Gas springs hold up the hoods of a cabinet. Each needs a fixed pivot on the frame.

- Frame rail: steel tube, 25 mm wide, running across the hood. The pivot lies 14 mm in front of its front face and 16 mm below its underside, with its axis along the rail.
- Pivot pin: shoulder screw with an 8 mm shoulder and M6 thread, nut behind. The spring's eye is 20 mm wide and sits to one side.
- Force: 120 N along the spring, which swings from 44° below the horizontal to 40° above it, pointing forward.
- Nothing may stand out behind the rail.
- 240 a year, indoors.

With 120 N to carry, a plain plate is enough: 4 mm S235, laser cut and welded under the rail, then painted with the frame.

The plate reaches 35 mm back from the pivot. Of that, 21 mm lies under the rail for welding, and it ends 4 mm short of the rail's rear face. The worst case is the open hood, which puts 3.4 N m in the plate's plane: 11 MPa at the weld. The eye sits beside the plate, about 12 mm off its middle, and adds some 17 MPa.

The hole passes only the thread, so that the pin's shoulder bears on the plate and the nut clamps it. It is 6.6 mm wide: a 6 mm hole would have no clearance for the M6 thread, and the paint would narrow it further, so the pin wouldn't go in. The 8 mm shoulder still bears on a ring 0.7 mm wide, and at least 8.7 mm of steel surrounds the hole. The lower edge slopes up toward the rail, and its corners are rounded to 8 mm.

CAD program (CadQuery, mm):

```python
"""Strut lug. Hangs under the hood rail; the strut's pin is the origin."""

import cadquery as cq

HEIGHT = 2300
POST = 40
ROOF_RAIL_W = 25
HOOD_LINE = 600
RIB_T = 4
STRUT_FOOT = (-614, 2244)

back, top = -HOOD_LINE + ROOF_RAIL_W - 4 - STRUT_FOOT[0], HEIGHT - POST - STRUT_FOOT[1]
piece = (
    cq.Workplane("XY")
    .polyline([(-12, -12), (12, -12), (back, 4), (back, top), (-12, top)])
    .close()
    .extrude(RIB_T)
    .edges("|Z")
    .edges("<Y")
    .fillet(8)
    .faces(">Z")
    .workplane(origin=(0, 0, 0))
    .hole(6.6)  # clears the pin's M6 thread, but not its shoulder
)

result = piece
```
